- Holds the top of a wheel's coil spring in a mobile robot, and ends the wheel's upward travel.
- All heights are measured down from the underside of the 3 mm steel bridge above it, which has a 5.5 mm hole on the spring's axis.
- Spring: 30 mm outside, 22 mm inside. Its top must bear at 2 mm, and its lower seat is at 50 mm.
- That seat is on an arm whose pivot lies 70 mm to the side and 16 mm below the seat. The arm must stop hard after turning up 9.9 degrees.
- A rubber buffer, 8 mm across and 8 mm long with a 6 mm M3 stud, must touch first.
- Loads: 480 N from the spring, and 660 N on the stop in a shock.
- 800 a year.

Everything here is round and on one axis, so the guide is turned in one piece from 6061 bar.

A 31 mm flange, 2 mm thick, takes the spring's end. A 21.4 mm pilot centres it with 0.3 mm a side. Below that the stem narrows to 13 mm: at full travel the arm's seat shifts 3.8 mm sideways, and the stem leaves 4.5 mm inside the spring.

The length follows from the stop. At 9.9 degrees, the arm under the stem's far edge has risen 76.5 × tan 9.9° plus 0.2 mm, or 13.6 mm. So the stem ends at 50 - 13.6 = 36.4 mm.

The buffer sits in a recess 10 mm wide and 6 mm deep and stands 2 mm out. It has 1 mm all round to bulge into. The rim round it is the hard stop. The arm meets it at a tilt of 9.9 degrees, so only the far edge bears, not the rim's whole 54 mm². At the 276 MPa where 6061-T6 yields, 660 N needs 2.4 mm², and the edge offers that once it is flattened by about 0.1 mm. So a shock dents the edge, which lets the arm turn about 0.1 degree further. An M5 thread in the top takes one screw through the bridge.

The model, in CadQuery:

```python
"""Spring guide. z runs down from the bridge. The buffer stands out of a recess in the stem, whose rim is the hard stop."""

import cadquery as cq

SPRING_D = 30
GUIDE_L, GUIDE_FLANGE, GUIDE_STEM, GUIDE_PILOT, GUIDE_RECESS = 36.4, 2, 13, 21.4, (10, 6)
CORE_DRILL = {3: 2.5, 4: 3.3, 5: 4.2, 6: 5}

GUIDE_OUTSIDE = [(GUIDE_STEM / 2, GUIDE_L), (GUIDE_STEM / 2, 8), (GUIDE_PILOT / 2 - 1, 8), (GUIDE_PILOT / 2, 7), (GUIDE_PILOT / 2, GUIDE_FLANGE),
                 (SPRING_D / 2 + 0.5, GUIDE_FLANGE), (SPRING_D / 2 + 0.5, 0)]
GUIDE_THREADS = {5: (8, 9.5), 3: (7, 8.5)}  # size: tapped and drilled depth

guide = (
    cq.Workplane("XZ")
    .polyline([(0, GUIDE_L), *GUIDE_OUTSIDE, (0, 0)])
    .close()
    .revolve(360, (0, 0), (0, 1))
    .faces(">Z")
    .workplane()
    .hole(*GUIDE_RECESS)
    .faces("<Z")
    .workplane()
    .cboreHole(CORE_DRILL[5], 5, *GUIDE_THREADS[5])
    .faces(">Z")
    .workplane(offset=-GUIDE_RECESS[1])
    .cboreHole(CORE_DRILL[3], 3, *GUIDE_THREADS[3])
)

result = guide
```
